On each side of a six-wheeled delivery robot, a rocking arm carries a drive wheel, and this part holds a swivel caster out in front of that arm. Measured forward from the wheel's axle along the arm's middle, the arm's flat top is 30 mm wide and ends at 86, with M6 threads at 28 and 76; a steel fin with a 26.5 mm wide foot, from 18 to 86, is clamped on top at the same threads. The caster has a 50 mm square plate with four M5 holes 38 apart, level with the arm's top, its swivel at 150 and 15 inboard; at 108 on the arm's middle an upright M6 screw, adjustable in height, takes 80 N from above. The caster's tyre touches the floor 20 mm from the swivel in any direction and may push up with 300 N; 600 are needed a year, half for each hand.

This is a short cantilever with threads, and everything it meets lies on two parallel planes, so a flat laser-cut plate does it without a bend or weld. The worst load stands at 170 mm and lifts the plate against the arm's front screw, 94 behind it: 300 × 94 = 28 N m. There the screw's 6.6 mm hole leaves 23.4 mm of the 30 mm width. At 6 mm thick it sees 201 MPa, under the 235 of S235 but with little to spare; at 5 mm it would see 289 and yield.

The plate runs back to 18 mm, under the fin's whole foot. In front it widens inboard to 56 mm for the caster, with a slanted edge, so the section grows before the adjusting screw's hole takes 6 mm out of it. The caster's four holes and the adjusting screw's hole are tapped right through, M5 and M6. So the plate can be turned over, and one cut shape serves both hands. Corners are rounded by 5 mm, and zinc plating protects it near wet floors.

The part in build123d (millimetres):

```python
"""Caster tongue. Carries a front caster on the right-hand rocker; turned over, it serves the left.

The origin lies on the arm's flat top, over the wheel's axle; forward is -y and inboard is -x.
"""

from collections import namedtuple
from build123d import *

def both(*points):
    """Each point and its mirror image across x = 0."""
    return [(side * x, *rest) for x, *rest in points for side in SIDES]


def corners(x, y):
    return both((x, -y), (x, y))


SIDES = (-1, 1)
CLEAR = {2: 2.4, 3: 3.4, 4: 4.5, 5: 5.5, 6: 6.6}  # clearance holes, ISO 273 medium
Caster = namedtuple("Caster", "x y height diameter width trail")
FRONT_CASTER = Caster(112, -150, 100, 75, 22, 20)
CASTER_SCREWS = corners(19, 19)
TONGUE_T = 6
TONGUE_W = 52
TONGUE_END = -18
TONGUE_SCREW_YS = (-76, -28)
ROCKER_X = 127
CARRIER_T = 30
STRUT_Y = -108


def outline(points, radius=0, inset=0):
    """A polygon, moved in by inset, with its corners rounded: one radius, or one for each corner."""
    if sum(a[0] * b[1] - a[1] * b[0] for a, b in zip(points, points[1:] + points[:1])) < 0:
        points, radius = points[::-1], radius[::-1] if isinstance(radius, list) else radius
    moved = []
    for before, here, after in zip(points[-1:] + points[:-1], points, points[1:] + points[:1]):
        a, b = (Vector(here) - Vector(before)).normalized(), (Vector(after) - Vector(here)).normalized()
        moved.append(Vector(here) + Vector(-a.Y - b.Y, a.X + b.X) * (inset / (1 + a.dot(b))))
    with BuildSketch(mode=Mode.PRIVATE) as sketch:
        Polygon(*moved, align=None)
        for corner, r in zip(moved, radius if isinstance(radius, list) else [radius] * len(moved)):
            if r > 0:
                fillet(sketch.vertices().sort_by_distance(corner)[0], r)
    return sketch.sketch


def bore(spots, diameter, depth=None, plane=Plane.XY, taper=0):
    """Holes into a plane; without a depth, right through the piece."""
    with BuildSketch(plane, mode=Mode.PRIVATE) as sketch:
        with Locations(*[tuple(spot) for spot in spots]):
            Circle(diameter / 2)
    extrude(plane * sketch.sketch_local, amount=depth or 400, dir=-plane.z_dir, both=not depth, taper=taper, mode=Mode.SUBTRACT)


def about(centres, spots):
    """A pattern repeated at several places."""
    return [(cx + x, cy + y) for cx, cy in centres for x, y in spots]


TONGUE_SCREWS = [(0, y) for y in TONGUE_SCREW_YS]
TONGUE_CASTER = (FRONT_CASTER.x - ROCKER_X, FRONT_CASTER.y)

(x, y), half, arm = TONGUE_CASTER, TONGUE_W / 2, CARRIER_T / 2
with BuildPart() as tongue:
    extrude(outline([(x - half, y - half), (arm, y - half), (arm, TONGUE_END), (-arm, TONGUE_END), (-arm, y + half + 30), (x - half, y + half)], 5), amount=TONGUE_T)
    bore(TONGUE_SCREWS, CLEAR[6])
    bore(about([TONGUE_CASTER], CASTER_SCREWS), 5)
    bore([(0, STRUT_Y)], 6)

result = tongue.part
```
